- 600 a year, for the right end of a two-cylinder air drive; it closes both cylinders and leads air across between them
- Positions from the middle of the joint face's lower edge, y across and z up, mm
- Housing's end, which the cap follows up to a height of 56.5, 0.5 below the housing's top: 111 wide and 57 high, corners cut at 45°, 4.5 at the top and 9 at the bottom
- Cylinders: bore 40 at (±30, 31.5), opened to 41.2 at the mouth; pistons stop 6.9 short of the joint face
- Air arriving at (0, 23) goes to the back cylinder (+y); air arriving at (35, 6) goes to the front one (−y)
- A third air hole, 4.2 across at (−35, 5.5), ends at the joint face, and the cap must close it
- Flow: 59 cm³ in 0.4 s in each way, at 6 bar
- A flat gasket covers the joint face outside the cylinders
- M5 screws at (±50, 52), (−7.5, 51), (7.5, 5.5), (±50, 12); their heads must not stand out, as a beam lies close behind
- Pressure load: 754 N from one cylinder at a time

Both air ways can be open channels, because the gasket closes them. That turns the cap into a two-set-up milling job in 6061-T6 plate, 6.5 mm thick outside the spigots and hard anodised, with no drillings to plug.

The channels are 4 wide and 2.5 deep. At 59 cm³ in 0.4 s the mean air speed is 148 cm³/s / 10 mm² = 15 m/s. The short one runs straight from (0, 23) into the back cylinder. The long one first follows an arc of radius 26 about the back cylinder's axis, which keeps a 3.4 mm sealing land beside the bore's 41.2 mouth, then crosses to the front. Both run out through the spigots, 39.8 across and 6 long, that centre the cap.

Low-head screws, 3.5 high, sit on 2.5 mm of metal in open reliefs and stay 0.5 mm below the outer face. The channels pass clear of these reliefs.

The part in build123d (millimetres):

```python
"""Thin cap."""

import math
from build123d import *

EDGE = 0.3
WIDTH = 111
HEIGHT = 57
TOP_CHAMFER, LOW_CHAMFER = 4.5, 9
BORE_Y = 30
BORE_Z = 31.5
GALLERY_B = (35, 6)
SLANT_MOUTH = (0, 23)
THIN_T = 6.5
CAP_H = 56.5
SPIGOT_D, SPIGOT_L = 39.8, 6
SCREW_HOLE_D = 5.5
RELIEF_W = 11
RELIEF_R = 5
THIN_SEAT = 2.5
TOP_SCREWS = [(-50, 52), (50, 52)]
MIDDLE_SCREWS = [(-7.5, 51), (7.5, 5.5)]
THIN_LOW_SCREWS = [(-50, 12), (50, 12)]
THIN_SCREWS = TOP_SCREWS + MIDDLE_SCREWS + THIN_LOW_SCREWS
CHANNEL_W, CHANNEL_DEPTH, CHANNEL_R = 4, 2.5, 26  # in the thin cap
CHANNEL_A = [SLANT_MOUTH, (18, 23)]  # into the back bore
CHANNEL_B = [(10.5, 14.3), (-16, 14.3), (-21, 19.3)]  # after an arc from its gallery, into the front bore
UP, DOWN = (Align.CENTER, Align.CENTER, Align.MIN), (Align.CENTER, Align.CENTER, Align.MAX)
BORES = [(-BORE_Y, BORE_Z), (BORE_Y, BORE_Z)]


def facing(at, out):
    """A place on a face that looks along out; holes go the other way."""
    return Plane(origin=at, z_dir=out).location


def bored(d, depth, lead=0):
    Cylinder(d / 2, depth, align=DOWN, mode=Mode.SUBTRACT)
    if lead:
        Cone(d / 2, d / 2 + lead, lead, align=DOWN, mode=Mode.SUBTRACT)


def body_outline(height):
    """The chamfered section of housing and caps, as (y, z)."""
    y, knee = WIDTH / 2, HEIGHT - TOP_CHAMFER
    half = [(y - LOW_CHAMFER, 0), (y, LOW_CHAMFER), (y, knee), (y - (height - knee), height)]
    return half + [(-y, z) for y, z in reversed(half)]


def relief_outline(y, z):
    """The open relief round a cap screw, as (y, z): it runs out through the nearest edges."""
    out, up = math.copysign(RELIEF_W, y), math.copysign(RELIEF_W, z - HEIGHT / 2)
    far_y = y + out if abs(y) > BORE_Y else y + out / 2
    far_z = z + up if z > HEIGHT / 2 else -RELIEF_W / 2
    return [(y - out / 2, far_z), (y - out / 2, z - up / 2), (far_y, z - up / 2), (far_y, far_z)]


def relief_sketch(screws):
    with BuildSketch(mode=Mode.PRIVATE) as reliefs:
        for y, z in screws:
            corners = relief_outline(y, z)
            rounds = corners[1:2] if abs(y) > BORE_Y else corners[1:3]
            with BuildSketch(mode=Mode.PRIVATE) as one:
                Polygon(*corners, align=None)
                fillet([v for v in one.vertices() if any(math.dist(c, (v.X, v.Y)) < EDGE for c in rounds)], RELIEF_R)
            add(one.sketch)
    return reliefs.sketch


def cap_blank(thickness, way):
    """A cap's plate, which grows along way, with two spigots for the bores on its other side."""
    with BuildPart(mode=Mode.PRIVATE) as blank:
        with BuildSketch(Plane.YZ):
            Polygon(*body_outline(CAP_H), align=None)
        extrude(amount=thickness, dir=(way, 0, 0))
        with Locations([facing((0, *at), (-way, 0, 0)) for at in BORES]):
            Cylinder(SPIGOT_D / 2, SPIGOT_L, align=UP)
        chamfer(blank.faces().sort_by(Axis.X)[::way][0].edges() + blank.faces().sort_by(Axis.X)[::way][1].edges(), EDGE)
    return blank.part


under_bore = RadiusArc(GALLERY_B, CHANNEL_B[0], CHANNEL_R)
with BuildPart() as cap:
    add(cap_blank(THIN_T, 1))
    extrude(Plane.YZ.offset(THIN_SEAT) * relief_sketch(THIN_SCREWS), amount=THIN_T, dir=(1, 0, 0), mode=Mode.SUBTRACT)
    with Locations([facing((THIN_T, *at), (1, 0, 0)) for at in THIN_SCREWS]):
        bored(SCREW_HOLE_D, THIN_T)
    with BuildSketch(Plane.YZ.offset(CHANNEL_DEPTH)):
        SlotArc(under_bore, CHANNEL_W)
        for a, b in (CHANNEL_A, *zip(CHANNEL_B, CHANNEL_B[1:])):
            SlotCenterPoint((Vector(a) + Vector(b)) / 2, b, CHANNEL_W)
    extrude(amount=CHANNEL_DEPTH + SPIGOT_L, dir=(-1, 0, 0), mode=Mode.SUBTRACT)

result = cap.part
```
